- Opens one hinge of a folding solar wing through 180°, and still pushes when the wing is open.
- Torque: at least 80 N mm open, at most 270 N mm folded.
- Datum: the hinge's axis and mid-height. The spring runs round a 14.5 mm sleeve, between lugs at ±11 mm.
- Its ends go into blind holes, 2.5 mm wide and 5.5 mm deep, in two walls that stand 13 mm to either side of the axis. The holes point away from each other. Both are 8.4 mm off the axis on the same side, one at height -9.2 mm and the other at +6.8 mm. Seen from above with that side at the top, the lower hole is in the right-hand wall, which folds clockwise.
- Vacuum, -40 to 70 °C; a few test openings, then one in orbit.
- 120 a year.

The holes lie on one side of the axis and point apart, so a whole number of coils brings both legs in line with them. Ten coils at 1.6 mm pitch climb the 16 mm between the holes. The mean diameter is 18 mm, which leaves the sleeve free even when winding shrinks the coils.

With 1.3 mm wire the rate is 190,000 x 1.3⁴/(64 x 18 x 10) = 47 N mm/rad. I leave 110° of wind in the open hinge, which gives 90 N mm; folding adds 180° and brings 238. Bending stress is then 32 x 238/(π x 1.3³) = 1,100 MPa, against a tensile strength of roughly 1,800 for such wire.

Each leg is straight and 18 mm long, and ends 0.5 mm short of its hole's floor. The spring is wound from stainless wire with 110° fewer turns than it has when fitted.

The model, in build123d:

```python
"""Fold spring, as fitted in the open hinge. z runs up the hinge's axis from the lower hole, 9.2 mm below mid-height; the holes' side is +x."""

from build123d import *

COIL_R = 9
FOLD_WALL = 13
FOLD_WIRE = 1.3
FOLD_COILS = 10
FOLD_COIL_PITCH = 1.6
FOLD_LEG_DEPTH = 5.5
Y = Vector(0, 1, 0)
FOLD_LEG = FOLD_WALL + FOLD_LEG_DEPTH - 0.5
wire = FOLD_WIRE
coils = FOLD_COILS
pitch = FOLD_COIL_PITCH
legs = (FOLD_LEG, FOLD_LEG)

with BuildPart() as spring:
    with BuildLine() as path:
        coil = Helix(pitch, coils * pitch, COIL_R)
        Line(coil @ 0 - Y * legs[0], coil @ 0)
        Line(coil @ 1, coil @ 1 + Y.rotate(Axis.Z, 360 * coils) * legs[1])
    with BuildSketch(Plane(coil @ 0 - Y * legs[0], z_dir=Y)):
        Circle(wire / 2)
    sweep(path=path.line, is_frenet=True)

result = spring.part
```
